- Job: bottom of a small sweeping robot's scrap bin. It carries 30 g of paper and lets the battery cells out downward.
- Datum: x from the middle, y rearward from the side walls' front edges.
- Side walls: inner faces 122 mm apart, with slots 19.2 x 3.2 mm centred at y 39.5 and 77.5.
- In front: a curved ramp whose back has a 33 mm radius about an axis at y 10, 20 mm above this part's top face. Three upright ribs, 3 mm thick, at x -40, 0 and 40 interlock with the front edge back to y 41.
- Behind: a panel leaning back 7°, with tabs 19 x 3 mm at x ±30, which cross at y 109.
- Below: a door on two M3 screws at (-52, 53) and (22, 90). Their inserts need 4.2 mm holes and have 7 mm flanges.
- Cells: 18.4 x 68 mm, passing out lengthwise across the robot.
- Dry indoor use; 300 a year.

Nearly everything here is an outline, so the part is laser-cut from 3 mm plywood, which fits the walls' 3.2 mm slots.

The front edge must meet the ramp's back: 10 + √(33² - 20²) = 36.25, plus 0.1 mm for glue, gives y 36.35. Three slots 3.2 mm wide run from there to y 41 for the ribs. The front side tabs start at y 30, ahead of that edge, and are joined to the floor over their rear 12.7 mm.

A 3 mm tab crossing at 7° needs 3/cos 7° + 3 tan 7° = 3.4 mm; with 0.2 mm of play the panel's slots are 3.6 mm.

The hatch is 70 x 36 mm. A square corner would swallow the insert at (-52, 53), so both front corners are cut off by 17 mm. That leaves 5.7 mm of wood beside the insert's hole. The rear 19 mm keeps the full 70 mm width, just enough for an 18.4 x 68 mm cell.

The model, in FreeCAD:

```python
"""Floor."""

import math
import FreeCAD as App
import Part
from FreeCAD import Vector

PLY = 3
GLUE_LINE = 0.1
FILM = 0.5
PLAY = 0.2  # of a tab in its slot
LEAD_IN = 0.5  # chamfer at a tab's tip
BOX_W = 128
WALL_H = 82
RIDE = 2  # walls above the ground that the robot runs on
INNER = BOX_W - 2 * PLY
WALL_TOP = RIDE + WALL_H
TAB, TAB_PITCH = 19, 38
FLOOR_Z, FLOOR_TABS_FROM = 9, 30
FLOOR_REAR = 115
FLOOR_TABS = [FLOOR_TABS_FROM + TAB / 2 + i * TAB_PITCH for i in range(2)]
HATCH_X, HATCH_FRONT, HATCH_W, HATCH_L, HATCH_CORNER = -22, 52, 70, 36, 17
DOOR_AT = (-15, 71.5)
DOOR_HOLES = (74, 37)
DOOR_BOLTS = [(end * DOOR_HOLES[0] / 2, end * DOOR_HOLES[1] / 2) for end in (-1, 1)]
INSERT_HOLE = 4.2
LEAN = 7
PANEL_Y = 119.5  # the panel's back face, at the height of the walls' top
COS, SIN, TAN = (f(math.radians(LEAN)) for f in (math.cos, math.sin, math.tan))
PANEL_TAB_X = 30
SLANT_SLOT = PLY / COS + PLY * TAN + PLAY  # takes a tab that crosses at the lean
ROTOR_Y, ROTOR_Z = 10, 32
PAD_PRESS = 0.5
PAD_REACH = ROTOR_Z + PAD_PRESS
SCOOP_R = PAD_REACH
MOUTH_Y = ROTOR_Y + math.sqrt((SCOOP_R + FILM) ** 2 - (ROTOR_Z - FLOOR_Z - PLY) ** 2) + GLUE_LINE  # the floor's edge meets the scoop's back
RIBS = 3
RIB_PITCH = 40
RIB_JOINT = 41


def plate(points):
    """A plate of the ply's thickness, with its outline through the points."""
    outline = Part.makePolygon([Vector(x, y, 0) for x, y in points + points[:1]])
    return Part.Face(outline).extrude(Vector(0, 0, PLY))


def tab(width, length=PLY):
    """A tab that points along +x from the origin, with a lead-in at its tip."""
    half = width / 2
    return plate([(0, -half), (length - LEAD_IN, -half), (length, LEAD_IN - half), (length, half - LEAD_IN), (length - LEAD_IN, half), (0, half)])


def side_tabs(places):
    """Places of the tabs that enter both walls."""
    return [App.Placement(Vector(side * INNER / 2, y, 0), App.Rotation(Vector(0, 0, 1), 90 - 90 * side)) for side in (-1, 1) for y in places]


slot_y = PANEL_Y - (WALL_TOP - FLOOR_Z - PLY / 2) * TAN - PLY / 2 / COS
hatch = plate([
    (-HATCH_W / 2 + HATCH_CORNER, 0),
    (HATCH_W / 2 - HATCH_CORNER, 0),
    (HATCH_W / 2, HATCH_CORNER),
    (HATCH_W / 2, HATCH_L),
    (-HATCH_W / 2, HATCH_L),
    (-HATCH_W / 2, HATCH_CORNER),
])

floor = Part.makeBox(INNER, FLOOR_REAR - MOUTH_Y, PLY, Vector(-INNER / 2, MOUTH_Y, 0))
floor = floor.multiFuse([tab(TAB).transformed(place.toMatrix()) for place in side_tabs(FLOOR_TABS)])

cuts = [hatch.translated(Vector(HATCH_X, HATCH_FRONT, 0))]
for i in range(RIBS):
    x = (i - (RIBS - 1) / 2) * RIB_PITCH
    cuts.append(Part.makeBox(PLY + PLAY, RIB_JOINT - MOUTH_Y, PLY, Vector(x - (PLY + PLAY) / 2, MOUTH_Y, 0)))
for x in (-PANEL_TAB_X, PANEL_TAB_X):
    cuts.append(Part.makeBox(TAB + PLAY, SLANT_SLOT, PLY, Vector(x - (TAB + PLAY) / 2, slot_y - SLANT_SLOT / 2, 0)))
for x, y in DOOR_BOLTS:
    cuts.append(Part.makeCylinder(INSERT_HOLE / 2, PLY, Vector(DOOR_AT[0] + x, DOOR_AT[1] + y, 0)))

result = floor.cut(cuts).removeSplitter()
Part.show(result)
```
